Two plates, 425 mm apart, carry the rollers of a printer's document feeder. Positions are (from the feeder's left face, above its steel base plate). Bearing blocks with 22 mm round ends hold roller shafts at (52, 50.5) and (270, 51.5), each with a second shaft 13.2 away, to the left and below respectively. A 22 mm bush sits at (109, 20.5). A 12 mm bush sits at (205, 75.5), whose 8 mm shaft is laid in from above. These blocks and bushes are moulded 0.2 under the sizes given. The 1.15 N m motor is at (120, 50.5): 12 mm spigot, M3 screws 15.5 to each side. There are a 3.9 mm clutch peg (186, 75.5), 4.2 mm tensioner studs (231.6, 36.9) and (79.5, 68.9), and a 14 mm cable bushing (75, 30.5). Guides 1.2 thick have tabs 30 wide with their upper faces at (128, 84.5) and (185, 23.5), the latter rising 14 degrees, and tabs 10 and 20 wide with their middles at (76, 89.6) and (75, 11.4). The cover rests 107 up, held by 3.5 mm tapping screws at 55 and 170; the lid's 10 mm magnet holds on the steel between them, at 112. Screws and magnet stand 10 behind each plate's front face. Yearly: 24,000.

What matters here is the distance between shafts, since belts and paper depend on it. A plate of 1.5 mm galvanised steel DX51D, pierced and blanked in one compound die, gets its holes from a single tool. Both ends of the feeder use the same plate with all the holes, so one die serves for both.

The openings follow the bearings: long rounds for the paired shafts, plain rounds for the rest. From the 12 mm bush hole a 9 mm slot runs to the top edge, so the 8 mm shaft drops in and the bush then closes round it. Guide slots are 1.6 mm wide for 1.2 mm tabs.

The bottom edge is folded 11 mm to be welded to the base plate. The top edge folds 18 mm to carry the cover's screws and the lid's magnet, and that flange ends at 185 mm, before the shaft's slot. The motor's 1.15 N m on screws 31 mm apart loads each with 37 N.

CAD program (OpenSCAD, mm):

```openscad
/*
Feeder side.

x runs from the feeder's left face. y is the height above the printer's floor; the base plate's top lies at 1064.5.
The flanges fold toward -z, the printer's rear.
*/

$fn = 96;
eps = 0.01;

WALL = 2.5;
SHEET = 1.5;
GUIDE_SHEET = 1.2;
PILOT = 2.8;
M3_CLEAR = 3.4;  // for M3 screws
CLINCH_HOLE = 4.2;  // for their clinch nuts and standoffs
PLAY = 0.2;
SHAFT = 8;
TYRE = 20;
NIP = 13.2;
BLOCK_D = 22;
BUSH_D = 12;
GUIDE_TAB = 30;
TURN_R = 26;
TURN_ENTRY = 6;
TURN_TABS = [[2, 12], [2, 22]];  // of a run's first turn, and of its second
TEETH = 40;
BELT_T = 1.4;
PITCH_LINE = 0.25;
CAM_R = 12;
CAM_THROW = 6.5;
MOTOR_SCREW = 15.5;
CLUTCH_PEG = 19;
SENSOR_Y = 109;
SENSOR = [18, 310, 10.5];
CABLE_HOLE = 14;
FEEDER_HOLE = [75, 1095];
FEEDER_Z = [1064.5, 1174, 1198];
THROAT = 300;
FEEDER_MOTOR = [120, 1115];
ENTRY = [205, 1140];
FEEDER_PAIRS = [[52, 1115, 180], [270, 1116, 270]];
PLATEN_ROLLER = [SENSOR_Y, FEEDER_Z[0] + SENSOR[2] + TYRE / 2];
FEEDER_GUIDES = [[128, 1149, 180, 1], [185, 1088, 14, 0]];
FEEDER_TURNS = [[43, 1121.5, 90, 1], [37, 1108.5, 270, 0]];
FEEDER_BODY_SCREWS = [55, 170];

// Folded down from the sheet's edge at y = edge; out is the side it lies on, -1 or 1.
module flange(edge, out, height, span) {
    t = SHEET;
    steps = $fn / 4;
    profile = concat(
        [[-eps, t]],
        [for (i = [0:steps]) polar(2 * t, 90 - 90 * i / steps, [t, -t])],
        [[3 * t, t - height], [2 * t, t - height]],
        [for (i = [0:steps]) polar(t, 90 * i / steps, [t, -t])],
        [[-eps, 0]]
    );
    translate([span[0], 0, 0])
        rotate([90, 0, 90])
            linear_extrude(span[1] - span[0])
                polygon([for (p = profile) [edge + out * p.x, p.y]]);
}

function polar(r, angle, at = [0, 0]) = at + r * [cos(angle), sin(angle)];

// A rectangular cutter, its middle at (u, v) from a guide's place.
module slot(place, u, v, length, width) {
    translate([place[0], place[1]])
        rotate(place[2])
            translate([u, place[3] == 1 ? -v : v])
                square([length, width], center = true);
}

FEEDER_SIDE_Z = [FEEDER_Z[0], FEEDER_Z[1] - WALL];

function sum(values) = values * [for (value = values) 1];

// Start, end and outward angle of each run, anticlockwise round wheels [[y, z], radius].
function belt_runs(wheels, out) = [
    for (i = [0:len(wheels) - 1])
        let (
            a = wheels[i],
            b = wheels[(i + 1) % len(wheels)],
            d = b[0] - a[0],
            n = atan2(d.y, d.x) - acos((a[1] - b[1]) / norm(d))
        )
        [polar(a[1] + out, n, a[0]), polar(b[1] + out, n, b[0]), n]
];

function belt_length(wheels, out) =
    let (runs = belt_runs(wheels, out), count = len(wheels))
    sum([
        for (i = [0:count - 1])
            let (
                run = runs[i],
                before = runs[(i + count - 1) % count][2],
                wrap = (run[2] - before + 720) % 360
            )
            norm(run[1] - run[0]) + (wheels[i][1] + out) * wrap * PI / 180
    ]);

// For a belt of whole teeth: pivot of the cam that takes up its spare length at this share of the first run.
function cam_pivot(share, places) =
    let (
        wheels = [for (at = places) [[at[0], at[1]], TEETH / PI - PITCH_LINE]],  // 2GT: 2 mm pitch
        taut = belt_length(wheels, PITCH_LINE),
        run = belt_runs(wheels, BELT_T)[0],
        start = run[0],
        end = run[1],
        n = run[2],
        length = 2 * ceil(taut / 2 + 0.2),
        push = sqrt(2 * (length - taut) * norm(end - start) * share * (1 - share)),
        cam = polar(CAM_R - push, n, start + share * (end - start))
    )
    polar(CAM_THROW, n + 90, cam);

CAM_PIVOTS = [
    cam_pivot(0.7, [FEEDER_MOTOR, FEEDER_PAIRS[1], ENTRY]),
    cam_pivot(0.5, [FEEDER_MOTOR, FEEDER_PAIRS[0], PLATEN_ROLLER]),
];

// The flat sheet, between its bends
u = [11, THROAT - 8];
v = [FEEDER_SIDE_Z[0] + 3 * SHEET, FEEDER_SIDE_Z[1] - 3 * SHEET];
slot_width = GUIDE_SHEET + 2 * PLAY;

module side() {
    linear_extrude(SHEET)
        difference() {
            translate([u[0], v[0]])
                square([u[1] - u[0], v[1] - v[0]]);

            // Rollers
            for (pair = FEEDER_PAIRS)
                translate([pair[0], pair[1]])
                    rotate(pair[2])
                        hull() {
                            circle(d = BLOCK_D);
                            translate([NIP, 0])
                                circle(d = BLOCK_D);
                        }
            translate(PLATEN_ROLLER)
                circle(d = BLOCK_D);

            // Guides: the tab's paper side lies on one edge, which sets the guide's place
            for (guide = FEEDER_GUIDES)
                slot(guide, 0, -slot_width / 2, GUIDE_TAB + 2 * PLAY, slot_width);
            for (i = [0:len(FEEDER_TURNS) - 1]) {
                tab = TURN_TABS[i];
                slot(
                    FEEDER_TURNS[i],
                    TURN_ENTRY + TURN_R + GUIDE_SHEET / 2,
                    TURN_R + (tab[0] + tab[1]) / 2,
                    slot_width,
                    tab[1] - tab[0] + 2 * PLAY
                );
            }

            // Motor and cable
            translate(FEEDER_MOTOR) {
                circle(d = 12.2);
                for (x = [-MOTOR_SCREW, MOTOR_SCREW])
                    translate([x, 0])
                        circle(d = M3_CLEAR);
            }
            translate(FEEDER_HOLE)
                circle(d = CABLE_HOLE);

            // Entry shaft, open to the top edge, and its clutch peg
            translate(ENTRY) {
                circle(d = BUSH_D);
                translate([-CLUTCH_PEG, 0])
                    circle(d = 4);
                translate([-(SHAFT + 1) / 2, 0])
                    square([SHAFT + 1, FEEDER_Z[1] - ENTRY[1]]);
            }

            // Belt cams
            for (pivot = CAM_PIVOTS)
                translate(pivot)
                    circle(d = CLINCH_HOLE);
        }
}

// Flanges, and the body screws in the upper one
difference() {
    union() {
        side();
        flange(v[0], -1, 11, u);
        flange(v[1], 1, 18, [40, 185]);
    }
    for (y = FEEDER_BODY_SCREWS)
        translate([y, FEEDER_SIDE_Z[1] + eps, SHEET - 10])
            rotate([90, 0, 0])
                cylinder(d = PILOT, h = 2 + eps);
}
```
